A throwing wheel spins at up to 10,000 rpm on a small motor's shaft. Design the hub between them. The wheel must come off without disturbing the hub.

Datum: the motor's front face, z along the shaft.
- Shaft: 3.17 mm, with a flat to 2.85 mm from z = 4.5, tip at z = 12.
- Motor pilot: 13 mm across, up to z = 4. The heads of the motor's screws begin 9.7 mm from the axis.
- Wheel: its bore is 7.03 mm with a flat, 6.23 mm across the flat, from z = 9.5 to 17.1. An M3 screw with a 9 mm washer clamps it from above.

Torque is 0.023 N m in use and 0.045 N m stalled. The wheel weighs about 20 g with the hub and should run without noticeable shake. Indoors, with hand contact when the wheel is changed. We build 3,000 a year.

At 10,000 rpm true running matters most, so the hub is turned, in free-cutting brass. The bore is 3.2 mm, only 0.03 mm over the shaft, and the nose has the same play in the wheel. With both pushed to one side, 20 g at 1,047 rad/s gives 0.020 × 0.00003 × 1,047² = 0.66 N of shake.

The bore ends at z = 12, so the hub slides on until it stands on the shaft's tip. That sets the wheel's height without a gauge. Above it the same axis is tapped M3 for the wheel's screw.

An 11 mm collar from z = 4.5 to 9.5 clears the pilot by 0.5 mm and gives the wheel a shoulder. It also leaves almost 4 mm of thread for an M3 set screw on the shaft's flat. 

The 7 mm nose has a milled flat that drives the wheel. It ends at z = 17, 0.1 mm below the wheel's top, so the washer clamps the wheel and not the hub. Nickel, 3 µm, keeps the brass from tarnishing.

CAD program (CadQuery, mm):

```python
"""Wheel hub. Here z = 0 lies 9 mm above the motor's front face, the brief's datum."""

import cadquery as cq

MOTOR_FACE = -9
MOTOR_SHAFT_L = 12
WHEEL_HUB, WHEEL_HUB_Z, WHEEL_FLAT, WHEEL_COLLAR, WHEEL_SCREW_Z = 7, (-4.5, 0.5, 8), 6.2, 11, -2


def wheel_hub_profile():
    (low, flange, top), r, collar = WHEEL_HUB_Z, WHEEL_HUB / 2, WHEEL_COLLAR / 2
    return [(collar - 0.3, low), (collar, low + 0.3), (collar, flange), (r, flange), (r, top - 0.4), (r - 0.4, top)]


low, flange, top = WHEEL_HUB_Z
hub = (
    cq.Workplane("XZ")
    .polyline([(0, low), *wheel_hub_profile(), (0, top)])
    .close()
    .revolve(360, (0, 0, 0), (0, 1, 0))
)

flat = cq.Workplane("XY", origin=(WHEEL_FLAT - WHEEL_HUB / 2, 0, flange)).box(
    WHEEL_HUB, 2 * WHEEL_HUB, top - flange, centered=(False, True, False)
)
bore = cq.Workplane("XY", origin=(0, 0, low)).circle(3 / 2).extrude(top - low)
# slides on until it stands on the shaft's tip
socket = cq.Workplane("XY", origin=(0, 0, low)).circle(3.2 / 2).extrude(MOTOR_FACE + MOTOR_SHAFT_L - low)
screw = cq.Workplane("YZ", origin=(0, 0, WHEEL_SCREW_Z)).circle(3 / 2).extrude(WHEEL_COLLAR)

result = hub.cut(flat).cut(bore).cut(socket).cut(screw)
```
